- Yearly need: two, one for each wheel gearbox of a competition robot.
- The part passes torque from an intermediate shaft to the output gear.
- Output gear: 48 teeth, module 1.25, 20 degrees, profile shift -0.3, 40 mm from the shaft's axis.
- Positions from the face of the shaft's bearing (z = 0): the output gear's teeth run from 2.8 to 12.3, and the next gear's boss starts at 15.1. The bearing's inner ring is 14.5 mm across; its outer ring must not be touched.
- The intermediate shaft is a 9.525 mm hex.
- Torque: 17 N m as the motors start, 3.6 N m steadily, both ways, at about 1,140 rpm.
- Grease lubrication; some dust gets in.

The centres ask for 2 x 40 / 1.25 - 48 = 16 teeth. A hob would slightly undercut these at 20 degrees, so I shift the profile by +0.3, which also thickens the roots and matches the gear's -0.3.

This mesh is heavily loaded: 17 N m at a 10 mm radius is 1.7 kN. Over the 9.5 mm that touch, the roots see about 400 MPa. That calls for case-hardened 16MnCr5 rather than a soft gear. The teeth are 11 mm wide and overlap the output gear at both ends.

The root circle is 17.6 mm across. Over the hex bore, 9.65 mm across flats, 3.3 mm of steel remains at the corners, which are rounded to 0.3 mm against quench cracks. A rounding of 0.5 mm would leave the bore 10.99 mm across corners, while a sharp 9.525 mm hex measures 11.00 mm: the pinion would bind on such a shaft by 0.01 mm. With 0.3 mm the bore is 11.05 mm across corners, and clears the shaft's edges by 0.05 mm in all, half of it on each side.

Bosses of 14 mm, 2 mm high, keep the teeth off the bearing's outer ring. Overall it is 15 mm long, leaving 0.1 mm of play.

The part in build123d (millimetres):

```python
"""Cluster pinion."""

import math
from build123d import *

EDGE = 0.5
SMALL_HEX_BORE = 9.65
BORE_CORNER, BOSS_FILLET = 0.3, 0.4  # against quench cracks in the gears; 0.5 would bind on a sharp hex; the fillet is a share of the boss's height
DRIVE_MODULE = 1.25
PRESSURE_ANGLE = 20
BACKLASH, SHIFT = 0.12, 0.3
CLUSTER_SMALL_TEETH = 16
CLUSTER_SMALL = dict(width=11, boss_d=14, boss=2)
ACROSS = (-1, 1)


def disc(d, z0, z1, at=(0, 0), mode=Mode.ADD):
    add(Solid.make_cylinder(d / 2, abs(z1 - z0), Plane((*at, min(z0, z1)))), mode=mode)


def hexagon(flats, z0, z1, mode=Mode.ADD, corner=0):
    with BuildSketch(Plane.XY.offset(z0)) as sketch:
        RegularPolygon(flats / 2, 6, major_radius=False)
        if corner:
            fillet(sketch.vertices(), corner)
    extrude(sketch.sketch, amount=z1 - z0, mode=mode)


def spun(outline, mode=Mode.ADD):
    """Revolves points (r, z) about the Z axis into the piece being built."""
    with BuildSketch(Plane.XZ) as sketch:
        Polygon(*outline, align=None)
    revolve(sketch.sketch, Axis.Z, mode=mode)


def stepped(*steps, edge=EDGE):
    """The outside (r, z) of a turned piece from z = 0; steps are (diameter, length), and both ends are chamfered."""
    points, z = [], 0
    for d, length in steps:
        points += [(d / 2, z), (d / 2, z + length)]
        z += length
    first, last = points[0][0], points[-1][0]
    return [(first - edge, 0), (first, edge), *points[1:-1], (last, z - edge), (last - edge, z)]


def turned(outside, bore=0, edge=EDGE):
    """Revolves a stepped outside round a bore with a lead-in at each end."""
    top, r = outside[-1][1], bore / 2
    spun(outside + ([(r + edge, top), (r, top - edge), (r, edge), (r + edge, 0)] if bore else [(0, top), (0, 0)]))


def pad(plane, face, amount, mode=Mode.ADD):
    """Extrudes a flat face from a plane along its normal."""
    extrude(plane * face, amount=amount, dir=plane.z_dir, mode=mode)


def toothed(module, teeth, shift=0):
    """An involute spur gear's section, with a tooth on +x."""
    pitch, pressure = module * teeth / 2, math.radians(PRESSURE_ANGLE)
    base, tip, root = pitch * math.cos(pressure), pitch + module * (1 + shift), pitch - module * (1.25 - shift)
    thick = module * (math.pi / 2 + 2 * shift * math.tan(pressure)) - BACKLASH

    def point(r, tooth, side):
        roll = math.acos(min(base / r, 1))
        a = 2 * math.pi * tooth / teeth + side * (thick / 2 / pitch + math.tan(pressure) - pressure - math.tan(roll) + roll)
        return r * math.cos(a), r * math.sin(a)

    foot = max(base, root)
    radii = [foot + (tip - foot) * f for f in (0, 0.1, 0.3, 0.6, 1)]
    with BuildSketch() as sketch:
        with BuildLine():
            for k in range(teeth):
                for side in ACROSS:
                    Spline(*[point(r, k, side) for r in radii])
                    if root < base:
                        Line(point(root, k, side), point(base, k, side))
                RadiusArc(point(tip, k, -1), point(tip, k, 1), -tip)
                RadiusArc(point(root, k, 1), point(root, k + 1, -1), -root)
        make_face()
    return sketch.sketch


def gear_blank(module, teeth, shift, width, boss_d, boss):
    return stepped((boss_d, boss), (module * (teeth + 2 + 2 * shift), width), (boss_d, boss), edge=0.2)


def hex_gear(module, teeth, shift, bore, width, boss_d, boss):
    with BuildPart() as gear:
        turned(gear_blank(module, teeth, shift, width, boss_d, boss), bore - 0.1, EDGE)
        disc(module * (teeth + 4), boss, boss + width, mode=Mode.SUBTRACT)
        pad(Plane.XY.offset(boss), toothed(module, teeth, shift), width)
        bosses = gear.edges().filter_by(GeomType.CIRCLE).filter_by(lambda edge: abs(edge.radius - boss_d / 2) < 1e-6)
        fillet(bosses.sort_by(Axis.Z)[1:-1], BOSS_FILLET * boss)
        hexagon(bore, -1, width + 2 * boss + 1, Mode.SUBTRACT, BORE_CORNER)
    return gear.part


result = hex_gear(DRIVE_MODULE, CLUSTER_SMALL_TEETH, SHIFT, SMALL_HEX_BORE, **CLUSTER_SMALL)
```
